Two plastic gears with 1.2 mm bores spin on this fixed axle inside a micro hobby servo, the faster at 4,900 rpm, in grease and damp air. Measured from the floor of the blind hole that holds its lower end, that plastic hole is 1.22 mm wide and 2.5 mm deep, the gears fill 2.6 to 10.8 mm, and a blind seat of 1.18 mm in the cover runs from 10.9 to 12.3 mm. At stall the gears push sideways with 38 N at a height of 9.0 mm; the axle must not turn or work loose, and 2,000,000 are needed a year.

Bending settles the strength. With supports at 2.5 and 10.9 mm, 38 N at 9.0 mm gives 38 x 6.5 x 1.9 / 8.4 = 56 N mm. On a 1.16 mm pin that is about 370 MPa, so I choose 420 stainless steel, which can be hardened and resists damp.

The 1.16 mm diameter leaves 0.04 mm of running play in the gears and 0.02 mm in the cover's seat. The foot is 1.3 mm over the crests of its knurl and 2.2 mm long, so it bites 0.04 mm a side into the plastic. A plain foot of that size would stretch the hole by 0.08 mm in diameter, or 6.6%, and could split it. So the knurl is straight, with 12 rounded ribs on the 1.16 mm core: in cross-section they push aside 0.045 mm² of plastic, and the gaps between them have room for 0.063 mm². It is rolled before hardening.

At 12.2 mm long the pin stops 0.1 mm short of the upper seat's end and is shut in even if the press loosens. Both ends have a 0.2 mm chamfer for entry. At this volume it is headed from wire, then hardened and ground.

CAD program (CadQuery, mm):

```python
"""Gear pin."""

import cadquery as cq

RUNNING_PLAY = 0.04
PIN_BORE = 1.2
PIN_D = PIN_BORE - RUNNING_PLAY
PIN_L = 12.2
PIN_CHAMFER = 0.2
PIN_FOOT_D, PIN_FOOT_L = 1.3, 2.2  # over the knurl's crests
KNURL_RIBS, KNURL_RIB_W = 12, 0.14

pin = (
    cq.Workplane("XY")
    .circle(PIN_D / 2)
    .extrude(PIN_L)
    .faces(">Z")
    .edges()
    .chamfer(PIN_CHAMFER)
)

# Straight knurl on the foot; the gaps between its ribs take the plastic that they push aside
knurl = (
    cq.Workplane("XY")
    .polarArray((PIN_FOOT_D - KNURL_RIB_W) / 2, 0, 360, KNURL_RIBS)
    .circle(KNURL_RIB_W / 2)
    .extrude(PIN_FOOT_L)
)
pin = pin.union(knurl)

# The lower chamfer runs across ribs and core
end_r = PIN_FOOT_D / 2 - PIN_CHAMFER
cone = cq.Workplane(obj=cq.Solid.makeCone(end_r, end_r + PIN_L, PIN_L))

result = pin.intersect(cone)
```
